The mast of a toy rover folds at its foot. This piece joins the mast, a plain 3.18 mm rod, to the C clip below it.

Datum: the clip's axis, crosswise. The clip is 3.0 mm wide, 6.2 mm across, and made for a 3.18 mm bar. It stands in the middle of a tile, 7.8 mm square, whose top is 2.7 mm below the axis.

The mast must fold from upright to level, both forward and back. The rod is pushed in from above by hand, must stay put in play, and must pull out again. The clip goes on with up to 30 N; the fold may be forced with 20 N mm.

Sixty thousand a year, for dry indoor play.

Folding to level over a tile only 2.7 mm below the axis sets the outline. A round sleeve of 5.8 mm would need 2.9 mm, so I flatten it to 4.8 mm fore and aft: lying down, it needs 2.4 mm. The fork's eye has a radius of 2.6 mm, and small nicks clear the tile's edge.

The fork is 3.2 mm wide inside, with a 3.18 mm cross bar for the clip. At 30 N the bar sees 24 N mm on 3.16 mm³, or 8 MPa.

The rod's bore is 3.22 mm, with two lands that press 0.02 mm a side. Each is 5.2 mm long, less the 1.2 mm that its vent cuts out, so 4.0 mm grips. They lie behind the thin flats, which can spring, so a hand can push the rod in. A 1.2 mm vent in each flat, near the bottom, lets the air out.

Moulded in ABS, the piece opens across its flats, so both halves form the fork and one slide forms the bore.

The model, in build123d:

```python
"""Bar holder. A sleeve for the mast, on a fork whose cross bar turns in a clip. The nicks clear the edge of the clip's tile."""

import math
from build123d import *

PITCH = 8.0
SIDE_PLAY = 0.1
WALL = 1.48
BAR_D = 3.18
EDGE_R = 0.15
LAND_ANGLE = 20  # of a land that grips in a bore
END_PLAY = 0.1
ROOT = WALL / 2  # how much of the cross bar's length is rooted in the cheeks, half at each end
CLIP_W = 3.0
HOLDER_D = 5.8
HOLDER_FLATS = 4.8
HOLDER_H = 11.7
HOLDER_FORK_Z = 4.2
HOLDER_EYE_D = 5.2
HOLDER_CHEEK_Y = (2.4, 3.0)  # at its edge, at its crown
HOLDER_BORE_D = 3.22
HOLDER_BORE_Z = 6.0
HOLDER_GRIP = 0.02
HOLDER_GRIP_L = 5.2  # the lands run from the bottom of the bore almost to its mouth
HOLDER_VENT = (1.2, 6.7)  # across, height
HOLDER_NICK = 0.5
SIDES = (-1, 1)
FROM_TOP = (Align.CENTER, Align.CENTER, Align.MAX)
ABOVE = (Align.CENTER, Align.MIN)


def sector(radii, angles):
    """A piece of a ring."""
    with BuildSketch() as ring:
        with BuildLine():
            arcs = [CenterArc((0, 0), radius, angles[0], angles[1] - angles[0]) for radius in radii]
            for end in (0, 1):
                Line(arcs[0] @ end, arcs[1] @ end)
        make_face()
    return ring.sketch


def gripping_bore(bore_d, rod_d, grip):
    """A bore that clears its rod but for two narrow lands, so that its wall springs oval and a hand can push the rod in"""
    with BuildSketch() as bore:
        Circle(bore_d / 2)
        with PolarLocations(0, 2):
            add(sector((rod_d / 2 - grip, bore_d), (-LAND_ANGLE / 2, LAND_ANGLE / 2)), mode=Mode.SUBTRACT)
    return bore.sketch


def holder_section(flat, edge, crown):
    """Two flats, and two arcs between them."""
    with BuildSketch() as outline:
        with BuildLine():
            for way in SIDES:
                ThreePointArc((way * flat, way * edge), (0, way * crown), (-way * flat, way * edge))
                Line((-way * flat, way * edge), (-way * flat, -way * edge))
        make_face()
    return outline.sketch


eye, gap = HOLDER_EYE_D / 2, CLIP_W + 2 * END_PLAY
sleeve = holder_section(HOLDER_FLATS / 2, math.sqrt(HOLDER_D**2 - HOLDER_FLATS**2) / 2, HOLDER_D / 2)
cheeks = holder_section(eye + SIDE_PLAY, *HOLDER_CHEEK_Y)
sections = ((-eye - SIDE_PLAY, cheeks), (0, cheeks), (HOLDER_FORK_Z, sleeve), (HOLDER_H, sleeve))
with BuildPart() as holder:
    loft([Plane.XY.offset(z) * section for z, section in sections], ruled=True)
    with BuildSketch(Plane.XZ):
        Circle(eye)
        Rectangle(HOLDER_EYE_D, HOLDER_H, align=ABOVE)
        with Locations((0, HOLDER_FORK_Z)), GridLocations(HOLDER_FLATS + HOLDER_NICK, 0, 2, 1):
            RegularPolygon(1.5 * HOLDER_NICK, 4, mode=Mode.SUBTRACT)
    extrude(amount=HOLDER_D, both=True, mode=Mode.INTERSECT)
    with Locations((0, 0, HOLDER_FORK_Z)):
        Box(2 * HOLDER_D, gap, PITCH, align=FROM_TOP, mode=Mode.SUBTRACT)
    Cylinder(BAR_D / 2, gap + ROOT, rotation=(90, 0, 0))
    with BuildSketch(Plane.XY.offset(HOLDER_BORE_Z)):
        add(gripping_bore(HOLDER_BORE_D, BAR_D, HOLDER_GRIP))
    extrude(amount=HOLDER_H, mode=Mode.SUBTRACT)
    with Locations((0, 0, HOLDER_H)):
        CounterSinkHole(HOLDER_BORE_D / 2, HOLDER_BORE_D / 2 + EDGE_R, HOLDER_H - HOLDER_BORE_Z - HOLDER_GRIP_L, counter_sink_angle=60)
    with Locations(*[Plane((way * HOLDER_FLATS / 2, 0, HOLDER_VENT[1]), z_dir=(way, 0, 0)) for way in SIDES]):
        CounterSinkHole(HOLDER_VENT[0] / 2, HOLDER_VENT[0] / 2 + EDGE_R, HOLDER_FLATS / 2, counter_sink_angle=90)

result = holder.part
```
